A 4 mm cable harness comes through the middle of a robot's forearm joint, which twists it by up to 175° either way. Past the joint it rises through a window in a flat floor, square to that floor. It has to be anchored there, so that the twist ends at this point and doesn't reach the motor plug further on.

Take the line through two M3 threads in the floor as datum. They are 9 mm apart, and the line runs parallel to the window's edge, which is 5.2 mm away. A motor's flat side stands 13.7 mm away, beyond the edge, and can be set up to 1.5 mm nearer; the harness passes between the two. The motor comes up through the window and ends 3 mm above the floor. On the line's other side stands a wall, 4.9 mm away at the nearest over a width of 18 mm. A cover leaves 24 mm above the floor by the window's edge. The tie is a common one, 2.5 mm wide and 1 mm thick. Forces are small, a few newtons. 200 pieces a year.

The harness rises square to the floor, so its support should stand upright too. One bend is enough: a foot on the two screws, and a tongue 13 mm high just past the window's edge.

The tongue's outer face is 8.2 mm from the screws. With the 4 mm harness against it, the cable ends at 12.2 mm, which leaves 1.5 mm to the motor. The tie sits 8.5 mm up, so its lower edge is 7.25 mm above the floor and clears the motor, which ends at 3 mm. But a motor set its full 1.5 mm nearer would touch the harness itself, which would chafe as it twists. Here the part as drawn misses: the tongue must stand 1 mm nearer the screws. The holes are then 6 mm from its inner face instead of 7, and the foot ends 10.5 mm from that face instead of 11.5. The harness ends at 11.2 mm, which leaves 1 mm to the motor at its nearest, and it still passes 2 mm clear of the window's edge. Until this is changed, the fitter must check this gap.

Twist would turn a cable inside a single loose loop. Here the tie goes through two closed slots, 3 × 2 mm, and draws the harness flat against the 4 mm bridge between them. It can't creep up and off the end.

The piece is laser cut from 1.2 mm DC01 steel, 18 mm wide, bent at an inner radius of 1.2 mm and zinc plated. The top corners are rounded to 3 mm, since cable and fingers pass them.

CAD program (OpenSCAD, mm):

```openscad
// Cable bracket of the forearm joint. Its tongue stands upright, and takes the twist of the harness that comes through the joint.
// z = 0 is the floor; x = 0 is the tongue's inner face, 7 mm from the line through the screws.

$fn = 96;
eps = 0.01;

CLEARANCE = 3.4;  // M3
BRACKET_W = 18;
BRACKET_T = 1.2;
BRACKET_FOOT = 11.5;
BRACKET_TONGUE = 13;
BRACKET_CORNER = 3;
BRACKET_SCREWS = [[-7, 4.5], [-7, -4.5]];
// along the tongue, a tie goes through two closed slots and round the bridge between them
BRACKET_TIE = 8.5;
BRACKET_BRIDGE = 4;
BRACKET_SLOT = [3, 2];
SLOT_CORNER = 0.2;

function arc(centre, r, from, to, steps = 24) =
    [for (i = [0:steps]) let (a = from + (to - from) * i / steps)
        centre + r * [cos(a), sin(a)]];

module holes(spots, d, start, end) {
    for (p = spots)
        translate([p.x, p.y, start - eps])
            cylinder(d = d, h = end - start + 2 * eps);
}

module tie_slots(along) {
    for (side = [-1, 1])
        translate([side * (BRACKET_BRIDGE + BRACKET_SLOT[1]) / 2, along])
            offset(r = SLOT_CORNER)
                square([BRACKET_SLOT[1] - 2 * SLOT_CORNER, BRACKET_SLOT[0] - 2 * SLOT_CORNER], center = true);
}

// What lies outside the rounded top corners of the tongue.
module tongue_corners() {
    for (side = [0, 1])
        mirror([side, 0])
            translate([BRACKET_W / 2 - BRACKET_CORNER, BRACKET_TONGUE - BRACKET_CORNER])
                difference() {
                    square(BRACKET_CORNER + eps);
                    circle(BRACKET_CORNER);
                }
}

// A bracket with the holes in its foot.
module bent_strip() {
    bend = [-BRACKET_T, 2 * BRACKET_T];
    difference() {
        rotate([90, 0, 0])
            linear_extrude(BRACKET_W, center = true)
                polygon(concat(
                    [[-BRACKET_FOOT, BRACKET_T], [-BRACKET_FOOT, 0]],
                    arc(bend, 2 * BRACKET_T, 270, 360),
                    [[BRACKET_T, BRACKET_TONGUE], [0, BRACKET_TONGUE]],
                    arc(bend, BRACKET_T, 360, 270)
                ));
        holes(BRACKET_SCREWS, CLEARANCE, 0, BRACKET_T);
    }
}

difference() {
    bent_strip();
    translate([-eps, 0, 0])
        rotate([90, 0, 90])
            linear_extrude(BRACKET_T + 2 * eps) {
                tongue_corners();
                tie_slots(BRACKET_TIE);
            }
}
```
